Crumbs will fall through the sound slots of our table robot, and they must not reach the loudspeakers.

Each of the two speakers sits behind an upright opening in a flat plastic deck. The opening is 23 mm high and 5 mm wide with round ends. Measured from the middle of the deck, its centre is 66.9 mm out to the side. The flat band round it is narrow: a display pocket ends 61.2 mm out, and the deck's round edge has a radius of 75 mm.

A foam seal is later pressed on the deck and crosses the barrier's long edges, so keep it thinner than 0.4 mm; the deck can be recessed to suit. Sound must pass freely. It has to stay on without tools or screws. 6,000 a year.

Sound has to pass and crumbs must not, which is a job for a fine mesh. I use heat-set polyester, 0.3 mm thick, with an adhesive rim, cut on a steel-rule die. Heat-setting stops the cut edge from fraying.

The shape follows the band it sits on. Its inner edge is straight, 61.4 mm out, just clear of the display pocket. The outer edge is an arc of 74.6 mm radius, 0.4 mm inside the deck's edge. At 32 mm high it overlaps the opening by 4.5 mm at each end and by at least 3 mm at the sides, which is enough for the glue.

The corners are rounded by 1 mm so that they don't lift. The outline is the same upside down, so one die serves both sides: the second cloth is the first turned by half a turn.

The part in build123d (millimetres):

```python
"""Speaker cloth."""

from build123d import *

BALL_R = 80
CLOTH_T, CLOTH_X, CLOTH_R, CLOTH_H = 0.3, 61.4, 74.6, 32


def cloth_outline(more=0.0):
    with BuildSketch() as cloth:
        Circle(CLOTH_R + more)
        with Locations((CLOTH_X - more, 0)):
            Rectangle(BALL_R, CLOTH_H + 2 * more, align=(Align.MIN, Align.CENTER), mode=Mode.INTERSECT)
        fillet(cloth.vertices().filter_by(lambda v: abs(v.Y) > 1), 1)
    return cloth.face()


outline = cloth_outline()
thickness = CLOTH_T

with BuildPart() as piece:
    extrude(outline, thickness, dir=(0, 0, 1))

result = piece.part
```
